This pedestal carries the first joint of a small industrial robot; 1,000 are needed a year, for dry indoor use. Heights count from the stand's top, distances from the joint's upright axis. It stands in a seat of 186 x 198 mm, 1 mm deep, with four M10 threads on 150 x 164 mm and two 8 mm pins 172 mm apart. A gear unit of 119.9 mm diameter rests at 165 mm, held by six M5 screws and a 4 mm pin on a 105 mm circle; its 60 mm square motor hangs 129 mm below. A cable box with a 70 x 96 mm opening, centred at 76 mm, lies against a face 90 mm behind the axis. Four M5 screws hold it, 92 mm apart, at heights of 34 and 136 mm. Through the same face two M4 screws, 78 mm apart at 20 mm, hold the earth bar, and one at 92 mm, 46 mm to one side, earths the base. A bottom plate of 155 x 153 x 4 mm closes the foot from below, on four M4 screws. At 158 mm a stop block needs an M8 thread 82 mm behind the axis and two 10 mm pins at 79 mm radius, 33° to either side. Joint torque reaches 98 N m, and a crash puts 11 kN on the block, 119 mm behind the axis and 22 mm to one side; it pushes across toward the other side, turned 26° to the rear.

The motor has to hang inside and its leads have to leave at the back, so the base is a hollow box. At 1,000 a year I sand cast it in A356 round one core, heat treat it, and mill foot and deck.

The foot is 180 x 192 mm and 16 mm thick. One pin has a round hole and the other a slot, so the spacing of the pins can't jam the base. The body is 140 mm wide at the foot, with 8 mm walls drafted 1.5°. A 64 mm square opening passes the motor, and 16 mm of metal under the gear's seat takes the M5 threads.

The crash load shapes the back. The wall is 12 mm thick at the foot and about 16 mm at the top, which leaves 3.7 mm inside the M8 thread. The core's upper corners are filled to hold the stop's pins 20 mm deep. The worse pin carries about 11 kN over 10 x 20 mm, or 55 MPa on average. But it stands 10 mm into the block, which pushes it about 5 mm above the hole's mouth. So it tips, and the mouth can see 55 x (4 + 6 x 5 / 20), or about 300 MPa. A356-T6 yields near 165 MPa and bears about 250 MPa in a hole, so a crash can bruise the mouth. The pin still holds: once the metal has given, about 180 MPa along the hole carries the load. After a crash the block must come off, and a base with a loose pin is replaced.

The model, in FreeCAD:

```python
"""Base."""

import math

import FreeCAD as App
import Part
from FreeCAD import Vector

UP = Vector(0, 0, 1)
DOWN = Vector(0, 0, -1)
EAST = Vector(1, 0, 0)
PITCH = {3: 0.5, 4: 0.7, 5: 0.8, 6: 1, 8: 1.25, 10: 1.5, 12: 1.75, 16: 2}  # ISO metric coarse
CLEAR = {3: 3.4, 4: 4.5, 5: 5.5, 6: 6.6, 8: 9, 10: 11}  # ISO 273 medium
TAP_RUN_OUT = 3  # pitches drilled beyond a blind thread
REAM_RUN_OUT = 1  # drilled beyond a blind reamed hole
DRILL_POINT = math.tan(math.radians(31))  # length of a 118 degree point for each mm of radius
SLIP = 0.02  # a dowel's hole is F7 in the part that comes off it
PIN_D = 4
PIN_L = 10
DOWEL_D = 8
TIGHT = 0.02  # interference of a press fit
LEAD_IN = 0.5
DRAFT = 1.5
LEAN = math.tan(math.radians(DRAFT))
STOCK = 2.5  # machining allowance on the castings


def pattern(points, d, depth, kind="plain", along=DOWN, blind=False, sink=()):
    """Holes from their mouths. kind: plain, tap or ream. sink: (d, depth) of a counterbore, or (d,) of a countersink."""
    return [(at, d, depth, kind, along, blind, sink) for at in points]


def polar(r, angle, z):
    return Vector(r * math.cos(math.radians(angle)), r * math.sin(math.radians(angle)), z)


def bolt_circle(d, count, z, start=0):
    return [polar(d / 2, start + 360 * k / count, z) for k in range(count)]


def grid(xs, ys, zs):
    return [Vector(x, y, z) for x in xs for y in ys for z in zs]


def both(size, middle=0):
    return (middle - size, middle + size)


def moved(frame, points):
    return [frame.multVec(at) for at in points]


PAD_CUT = 1

J1_BEARING_D = 120
J1_OUTER_BOLTS = 105
GEAR_SCREWS = 8
GEAR_SCREW_START = 22.5
MOTOR_WAY, MOTOR_WAY_R = 64, 7  # the square opening that a motor passes through


def mounting_bolts(d, z):
    """The six that go on into the casting."""
    bolts = bolt_circle(d, GEAR_SCREWS, z, GEAR_SCREW_START)
    return [at for k, at in enumerate(bolts) if k % (GEAR_SCREWS // 2)]


BASE_L, BASE_W, BASE_FLANGE = 180, 192, 16
FOOT_Z, FLANGE_Z = -PAD_CUT, BASE_FLANGE - PAD_CUT
BASE_R, BASE_WALL, BASE_BACK_WALL = 70, 8, 12
SHOULDER_Z, DECK_D, DECK_Z, J1_SEAT_Z, CEILING_Z = 158, 128, 167, 165, 149
BASE_BOLTS = pattern(grid(both(75), both(82), [FLANGE_Z]), CLEAR[10], BASE_FLANGE, sink=(18, 2))
BASE_DOWELS = grid([0], both(86), [FOOT_Z])
BASE_DOWEL_HOLE = pattern(BASE_DOWELS[:1], DOWEL_D + SLIP, BASE_FLANGE, "ream", UP, sink=(DOWEL_D + 1,))
DOWEL_SLOT_L = 9  # the second dowel's hole is a slot
HALF_TURN = App.Rotation(UP, 180)
J1_PLACE = App.Placement(Vector(0, 0, J1_SEAT_Z), HALF_TURN)
STOP_PLACE = App.Placement(Vector(0, 0, SHOULDER_Z), HALF_TURN)
DECK_TAPS = pattern(moved(J1_PLACE, mounting_bolts(J1_OUTER_BOLTS, 0)), 5, 10.5, "tap", blind=True)
# one dowel through the motor flange clocks casting, flange and gear housing to each other
DECK_PIN_HOLE = pattern(moved(J1_PLACE, [polar(J1_OUTER_BOLTS / 2, 0, 0)]), PIN_D + SLIP, PIN_L / 2 + 0.5, "ream",
                        blind=True, sink=(PIN_D + 1,))
STOP_X = 79
STOP_DOWEL_D = 10
STOP_DOWEL_DEEP = 20
STOP_DOWEL_ANGLES = both(33)
STOP_BOSS_X, STOP_BOSS_Y, STOP_BOSS_Z = -53, 30, 130  # the room's corners are filled under these dowels
STOP_SCREW_X = 82  # in the middle of the base's back wall
STOP_TAPS = pattern(moved(STOP_PLACE, [Vector(STOP_SCREW_X, 0, 0)]), 8, 19, "tap", blind=True)
STOP_DOWEL_SEATS = pattern(moved(STOP_PLACE, [polar(STOP_X, a, 0) for a in STOP_DOWEL_ANGLES]), STOP_DOWEL_D - TIGHT,
                           STOP_DOWEL_DEEP, "ream", blind=True)
BOTTOM_L = 156
BOTTOM_W = 154
BOTTOM_R = 30
BOTTOM_X = -6
BOTTOM_Z = FOOT_Z + 4.5
BOTTOM_TAPS = pattern(grid([-45], both(69), [BOTTOM_Z]) + grid([46], both(58), [BOTTOM_Z]), 4, 7.2, "tap", UP, True)
WINDOW_W, WINDOW_H, WINDOW_R, WINDOW_Z = 70, 96, 10, 76  # cable way from the box into the base
BACK_X = -BASE_L / 2
BOX_TAPS = pattern(grid([BACK_X], both(46), (34, 136)), 5, 8, "tap", EAST, True)
BASE_EARTH_TAP = pattern([Vector(BACK_X, -46, 92)], 4, 8, "tap", EAST, True)
EARTH_BAR_Z = 20
EARTH_BAR_SCREWS = both(39)
EARTH_BAR_TAPS = pattern(grid([BACK_X], EARTH_BAR_SCREWS, [EARTH_BAR_Z]), 4, 7.5, "tap", EAST, True)


def core_size(d, kind):
    """The drill for a blind hole: a tap's core size, a reamer's size less its stock."""
    if kind == "ream":
        return round(d) - (0.1 if d < 13 else 0.25)
    return round(d - PITCH[d], 2)


def drill_depth(d, depth, kind):
    """How deep the drill's full diameter goes in a blind hole."""
    return depth + (TAP_RUN_OUT * PITCH[d] if kind == "tap" else REAM_RUN_OUT)


def turned(profile):
    """The solid that a closed outline (radius, z) sweeps about Z."""
    points = [Vector(r, 0, z) for r, z in profile]
    return Part.Face(Part.makePolygon(points + points[:1])).revolve(Vector(0, 0, 0), UP, 360)


def drill(shape, *patterns):
    """Cuts holes into a shape. Threads are plain, at their major diameter."""
    cutters = []
    for at, d, depth, kind, along, blind, sink in (hole for holes in patterns for hole in holes):
        r = d / 2
        mouth = [(r, 0)]
        if len(sink) == 2:
            mouth = [(sink[0] / 2, 0), (sink[0] / 2, sink[1]), (r, sink[1])]
        elif sink:
            mouth = [(sink[0] / 2, 0), (r, sink[0] / 2 - r)]
        end = [(r, depth), (0, depth + r * DRILL_POINT * blind)]
        if blind and kind != "plain":
            core, deep = core_size(d, kind) / 2, drill_depth(d, depth, kind)
            end = [(r, depth), (core, depth), (core, deep), (0, deep + core * DRILL_POINT)]
        cutter = turned([(0, -0.3), (mouth[0][0], -0.3), *mouth, *end])
        cutter.Placement = App.Placement(at, App.Rotation(UP, along))
        cutters.append(cutter)
    return shape.cut(cutters)


def bore_seat(d, mouth, floor):
    """An upright seat with a lead-in at its mouth, as a solid to cut away."""
    inward = math.copysign(LEAD_IN, floor - mouth)
    return turned([(0, mouth), (d / 2 + LEAD_IN, mouth), (d / 2, mouth + inward), (d / 2, floor), (0, floor)])


def dowel_slot(piece, at, d, depth, length):
    """Cuts the hole of a dowel that only clocks, drawn out along Y and given a lead-in."""
    r, run = d / 2, (length - d) / 2
    a, b = at + Vector(r, -run, 0), at + Vector(r, run, 0)
    c, e = at + Vector(-r, run, 0), at + Vector(-r, -run, 0)
    outline = Part.Wire([
        Part.makeLine(a, b),
        Part.Arc(b, at + Vector(0, length / 2, 0), c).toShape(),
        Part.makeLine(c, e),
        Part.Arc(e, at + Vector(0, -length / 2, 0), a).toShape(),
    ])
    piece = piece.cut(Part.Face(outline).extrude(UP * depth))
    mouth = [edge for edge in piece.Edges if (edge.CenterOfMass - at).Length < length / 2 + 0.1]
    return piece.makeChamfer(LEAD_IN, mouth)


def rounded_rectangle(l, w, r, at=Vector(0, 0, 0)):
    """The outline of a rectangle with round corners, level about a point."""
    corners = []
    for k, (x, y) in enumerate([(1, 1), (-1, 1), (-1, -1), (1, -1)]):
        middle = at + Vector(x * (l / 2 - r), y * (w / 2 - r), 0)
        corners.append([middle + polar(r, 90 * k + a, 0) for a in (0, 45, 90)])
    edges = []
    for corner, after in zip(corners, corners[1:] + corners[:1]):
        edges += [Part.Arc(*corner).toShape(), Part.makeLine(corner[2], after[0])]
    return Part.Wire(edges)


def rounded_block(l, w, r, at, height):
    """An upright block with round corners, standing on a point."""
    return Part.Face(rounded_rectangle(l, w, r, at)).extrude(UP * height)


def drafted_block(l, w, r, at, height, way=1):
    """A block with round corners that narrows upward by the draft (way -1: widens)."""
    lean = way * height * LEAN
    top = rounded_rectangle(l - 2 * lean, w - 2 * lean, r - lean, at + UP * height)
    return Part.makeLoft([rounded_rectangle(l, w, r, at), top], True, True)


def d_outline(back, x, r, corner, z):
    """A D at height z: round about x, square with eased corners at the back."""
    c = corner
    ease = c * (1 - math.sqrt(0.5))
    return Part.Wire([
        Part.makeLine(Vector(x, r, z), Vector(back + c, r, z)),
        Part.Arc(Vector(back + c, r, z), Vector(back + ease, r - ease, z), Vector(back, r - c, z)).toShape(),
        Part.makeLine(Vector(back, r - c, z), Vector(back, c - r, z)),
        Part.Arc(Vector(back, c - r, z), Vector(back + ease, ease - r, z), Vector(back + c, -r, z)).toShape(),
        Part.makeLine(Vector(back + c, -r, z), Vector(x, -r, z)),
        Part.Arc(Vector(x, -r, z), Vector(x + r, 0, z), Vector(x, r, z)).toShape(),
    ])


def drafted_d(back, x, r, corner, zs):
    """A D that narrows upward by the draft."""
    lean = (zs[1] - zs[0]) * LEAN
    return Part.makeLoft([d_outline(back, x, r, corner, zs[0]),
                          d_outline(back + lean, x, r - lean, corner - lean, zs[1])], True, True)


def level_edges(shape, z):
    """The edges that lie at height z, within the width of the D."""
    return [e for e in shape.Edges if all(abs(v.Z - z) < 0.01 and abs(v.Y) < BASE_R for v in e.Vertexes)]


def base_blank():
    """The base as cast, without its room: stock on the foot and the deck, and beyond the back."""
    back = -BASE_L / 2 - 7
    length = BASE_L / 2 - back + 4
    blank = drafted_block(length, BASE_W, 12, Vector(BASE_L / 2 - length / 2, 0, FOOT_Z - STOCK), BASE_FLANGE + STOCK)
    blank = blank.fuse(drafted_d(back, 0, BASE_R, 18, (FOOT_Z, SHOULDER_Z))).removeSplitter()
    blank = blank.makeFillet(3, level_edges(blank, FLANGE_Z))
    blank = blank.makeFillet(1.5, level_edges(blank, SHOULDER_Z))
    height = DECK_Z + STOCK - SHOULDER_Z
    deck = Part.makeCone(DECK_D / 2, DECK_D / 2 - height * LEAN, height, Vector(0, 0, SHOULDER_Z))
    return blank.fuse(deck).removeSplitter()


def base_room(low):
    """The sand core of the base, from the height low up to the ceiling, with the cable way."""
    grow = (FOOT_Z - low) * LEAN
    room = drafted_d(BASE_BACK_WALL - BASE_L / 2 - grow, 0, BASE_R - BASE_WALL + grow, 20 + grow, (low, CEILING_Z))
    for at in grid([STOP_BOSS_X - BASE_R / 2], both(STOP_BOSS_Y + BASE_R / 2), [STOP_BOSS_Z]):
        room = room.cut(drafted_block(BASE_R, BASE_R, 13, at, SHOULDER_Z - STOP_BOSS_Z, -1))
    room = room.makeFillet(4, level_edges(room, CEILING_Z))
    window = rounded_block(WINDOW_H, WINDOW_W, WINDOW_R, Vector(0, 0, 0), 2 * BASE_BACK_WALL)
    window.Placement = App.Placement(Vector(-BASE_L / 2 - 1, 0, WINDOW_Z), App.Rotation(Vector(0, 1, 0), 90))
    return room.fuse(window).removeSplitter()


base = base_blank().cut(base_room(-2 * STOCK))
base = base.common(Part.makeBox(1.5 * BASE_L, 2 * BASE_W, DECK_Z - FOOT_Z, Vector(-BASE_L / 2, -BASE_W, FOOT_Z)))
base = base.cut(bore_seat(J1_BEARING_D, DECK_Z, J1_SEAT_Z))
base = base.cut(rounded_block(MOTOR_WAY, MOTOR_WAY, MOTOR_WAY_R, Vector(0, 0, CEILING_Z), DECK_Z - CEILING_Z))
base = base.cut(rounded_block(BOTTOM_L, BOTTOM_W, BOTTOM_R, Vector(BOTTOM_X, 0, FOOT_Z), BOTTOM_Z - FOOT_Z))
base = drill(base, BASE_BOLTS, BASE_DOWEL_HOLE, DECK_TAPS, DECK_PIN_HOLE, STOP_TAPS, STOP_DOWEL_SEATS, BOTTOM_TAPS, BOX_TAPS,
             BASE_EARTH_TAP, EARTH_BAR_TAPS)
base = dowel_slot(base, BASE_DOWELS[1], DOWEL_D + SLIP, BASE_FLANGE, DOWEL_SLOT_L)

result = base
Part.show(result)
```
